Inside a drill head, torque of up to 3.2 N m has to pass from a 44-tooth wheel above a floor to a 22-tooth, module 1 spindle gear below it, at 22 mm centres and equal speed, up to 3,000 rpm. Taking the floor's underside as zero, the wheel occupies 13.5 to 21.5 mm, has an 18 mm bore, a 20.5 mm recess 1.2 mm deep in its lower face and a 2 x 2 x 6 mm key fitted from above; the floor's window is 17 mm wide, 20.5 mm at its middle, and the spindle gear lies between 3.3 and 11.3 mm below. The part turns on two 10 x 13 x 16 mm needle cages on a fixed bolt, stands on a 1 mm shim in a pocket 25 mm wide and 12 mm deep under the floor, comes up from below at assembly, and is needed 1,600 times a year.

Equal speed at 22 mm centres means 22 teeth, whose 24 mm tips can't pass the window. The pinion therefore carries a sleeve that goes up through the floor into the wheel.

The 13 mm bore is the needles' raceway, so the part is 16MnCr5, case-hardened and ground. The teeth are 9 mm long and 7.7 mm of them engage: 3.2 / 0.011 = 291 N gives about 114 MPa in bending.

Above the teeth a 16 mm waist clears the window by 0.5 mm a side and lets the hob run out. Its wall is 1.5 mm, yet full torque makes only 7 MPa of shear. A 19.5 mm collar passes the wide part of the window and carries the wheel in its recess. The 17.99 mm seat has a keyway open at the top, so the key can be pushed in after the wheel is on; 1.3 mm of wall remains below it.

CAD program (FreeCAD, mm):

```python
"""Idler pinion. A sleeve that carries the idler wheel; its bore is the needles' raceway, and its waist passes through the floor."""

from math import acos, cos, degrees, radians, sin, tan
import FreeCAD as App
import Part
from FreeCAD import Vector

spindle_offset = 22
module = 1
pressure_angle = 20
thinning = 0.05
pinion_teeth = spindle_offset // module
pinion_d = module * (pinion_teeth + 2)
wheel_z = 13.5
shim_t = 1
gear_needles = (10, 13, 16)
slip = 0.01
edge = 0.5
relief_w, relief_depth = 1.1, 0.2  # grinding relief at shoulders
pocket_depth = 12
waist_d, waist_round, idler_bore, pinion_face, pinion_z = 16, 1, gear_needles[1], 9, shim_t - pocket_depth
idler_seat_d = 18
idler_collar_d = 19.5
idler_collar_h = 1.2
idler_top = 21.5
idler_seat_z = wheel_z + idler_collar_h
idler_key = (2, 6)
idler_key_depth = 1.2


def polar(r, angle, z):
    return Vector(r * cos(radians(angle)), r * sin(radians(angle)), z)


def half_section(*corners):
    """The section of a round piece, from corners (diameter, height)."""
    points = [Vector(d / 2, 0, z) for d, z in corners]
    return Part.Face(Part.makePolygon(points + points[:1]))


def groove(d, z, width=relief_w, depth=relief_depth):
    """The section of a groove in diameter d, from z upward."""
    return half_section((d - 2 * depth, z), (d + 1, z), (d + 1, z + width), (d - 2 * depth, z + width))


def gear_outline(teeth, tip_d, z):
    """Involute teeth with round roots, one tooth on +x."""
    pitch_r = module * teeth / 2
    base_r = pitch_r * cos(radians(pressure_angle))
    radii = [max(base_r, pitch_r - 0.8 * module), pitch_r, tip_d / 2]
    involute = [degrees(tan(acos(base_r / r)) - acos(base_r / r)) for r in radii]
    flank = [(r, 90 / teeth - degrees(thinning / 2 / pitch_r) + involute[1] - i) for r, i in zip(radii, involute)]
    (foot_r, foot), (mid_r, mid), (tip_r, tip) = flank
    step = 360 / teeth
    outline = []
    for a in [k * step for k in range(teeth)]:
        outline += [
            Part.Arc(polar(foot_r, a - foot, z), polar(mid_r, a - mid, z), polar(tip_r, a - tip, z)),
            Part.Arc(polar(tip_r, a - tip, z), polar(tip_r, a, z), polar(tip_r, a + tip, z)),
            Part.Arc(polar(tip_r, a + tip, z), polar(mid_r, a + mid, z), polar(foot_r, a + foot, z)),
            Part.Arc(
                polar(foot_r, a + foot, z),
                polar(pitch_r - 1.25 * module, a + step / 2, z),
                polar(foot_r, a + step - foot, z),
            ),
        ]
    return Part.Face(Part.Wire([arc.toShape() for arc in outline]))


def make_key(width, length):
    r = width / 2
    h = length / 2 - r
    outline = [
        Part.Arc(Vector(0, -r, -h), Vector(0, 0, -h - r), Vector(0, r, -h)),
        Part.LineSegment(Vector(0, r, -h), Vector(0, r, h)),
        Part.Arc(Vector(0, r, h), Vector(0, 0, h + r), Vector(0, -r, h)),
        Part.LineSegment(Vector(0, -r, h), Vector(0, -r, -h)),
    ]
    return Part.Face(Part.Wire([s.toShape() for s in outline])).extrude(Vector(width, 0, 0))


seat = idler_seat_d - slip
sleeve = half_section(
    (0, pinion_z), (waist_d, pinion_z), (waist_d, wheel_z), (idler_collar_d, wheel_z), (idler_collar_d, idler_seat_z),
    (seat, idler_seat_z), (seat, idler_top - edge), (seat - 2 * edge, idler_top), (0, idler_top),
).revolve(Vector(0, 0, 0), Vector(0, 0, 1), 360)
relief = groove(seat, idler_seat_z).revolve(Vector(0, 0, 0), Vector(0, 0, 1), 360)
teeth = gear_outline(pinion_teeth, pinion_d, pinion_z).extrude(Vector(0, 0, pinion_face))
key = make_key(idler_key[0], 2 * idler_key[1])
key.translate(Vector(idler_seat_d / 2 - idler_key_depth, 0, idler_top))
bore = Part.makeCylinder(idler_bore / 2, idler_top - pinion_z, Vector(0, 0, pinion_z))

pinion = sleeve.cut(relief).fuse(teeth).removeSplitter()
waist_ends = [
    e for e in pinion.Edges
    if isinstance(e.Curve, Part.Circle)
    and abs(e.Curve.Radius - waist_d / 2) < 0.001
    and e.Curve.Center.z > pinion_z + 0.001
]
pinion = pinion.makeFillet(waist_round, waist_ends)
pinion = pinion.cut(bore).cut(key).removeSplitter()

result = pinion
Part.show(result)
```
